Six polyurethane air hoses, 3.2 mm across, leave fittings on the side of a photoresist pump's head and turn in under its covers; this piece leads them through the side panel without chafing and closes the opening there. From the left side of the head's lowest steel plate (x = 0, positive inward), with y up the wall and z out from the wall, the plate's underside is z = 68.5 and has M3 threads at x = 4.2, y = 18.5 and 84.5; the 1 mm panel lies on the outside of x = 0 and is open from y = 14.7 to 88.3 and from z = 50.7 to its edge at z = 76, with 5.3 mm corner radii. The motor's housing begins at x = 18, solvent vapour may be present, the panel must come off with the hoses in place, and 1,500 pieces are needed a year.

A laser-cut edge of 1 mm steel would wear into soft hoses, so they pass through UHMW-PE, which is smooth and resists the solvent. At 1,500 a year it is milled from sheet, lying on its flat outer face, so that ledge, outline and hose holes come from one set-up.

The guide is an angle. Its 2 mm plate, 73 x 25 mm, fills the panel's opening with 0.3 mm to spare. Its ledge, 8 mm wide and 4 mm thick, is screwed under the head's plate through two 3.4 mm holes. Since the guide hangs on the head, the panel can be taken off past it.

The hose holes are 4.3 mm, giving 0.55 mm round each hose, and their inner mouths are countersunk to 6.5 mm where the hoses bend away. At a pitch of 9 mm, 2.5 mm of flat remains between countersinks. There are seven holes, of which one stays unused. The hoses turn in over the outer mouths on their way from the head's fittings, and would chafe on sharp edges there. So these mouths have a 0.5 mm chamfer, cut with a hand countersink as the piece is deburred; 0.4 mm of plain bore remains between chamfer and countersink.

CAD program (CadQuery, mm):

```python
"""Tube guide. Its origin lies on the bottom plate's lower left edge."""

import cadquery as cq

CLEAR = {2: 2.2, 2.5: 2.9, 3: 3.4, 4: 4.3, 5: 5.3}
HEAD_X = 2.5
HEAD_W = 98
LEFT = HEAD_X - HEAD_W / 2
Z_BOTTOM = 68.5
GUIDE_Y0, GUIDE_Y1, GUIDE_Z0, GUIDE_T, GUIDE_R, GUIDE_LEDGE = 15, 88, 51, 2, 5, (8, 4)
GUIDE_HOLES, GUIDE_HOLE_Z, GUIDE_BORE, GUIDE_SINK = [25 + 9 * k for k in range(7)], 59.5, 4.3, 6.5
GUIDE_SCREWS = [(LEFT + 4.2, y) for y in (18.5, 84.5)]
GUIDE_CHAMFER = 0.5  # of the outer mouths, over which the hoses turn in
PANEL_Z1 = 76

width, height = GUIDE_LEDGE
low, high = GUIDE_Z0 - Z_BOTTOM, PANEL_Z1 - Z_BOTTOM

ledge = (
    cq.Workplane("XY", origin=(0, GUIDE_Y0, 0))
    .rect(width, GUIDE_Y1 - GUIDE_Y0, centered=False)
    .extrude(-height)
    .copyWorkplane(cq.Workplane("XY"))
    .pushPoints([(x - LEFT, y) for x, y in GUIDE_SCREWS])
    .hole(CLEAR[3], height)
)

guide = (
    cq.Workplane("YZ", origin=(0, GUIDE_Y0, low))
    .rect(GUIDE_Y1 - GUIDE_Y0, high - low, centered=False)
    .extrude(-GUIDE_T)
    .faces("<Z")
    .edges("|X")
    .fillet(GUIDE_R)
    .copyWorkplane(cq.Workplane("YZ"))
    .pushPoints([(y, GUIDE_HOLE_Z - Z_BOTTOM) for y in GUIDE_HOLES])
    .cskHole(GUIDE_BORE, GUIDE_SINK, 90, GUIDE_T)
    .faces("<X")
    .edges("%CIRCLE")
    .edges(">Z")  # the holes, not the plate's round corners
    .chamfer(GUIDE_CHAMFER)
    .union(ledge)
)

result = guide
```
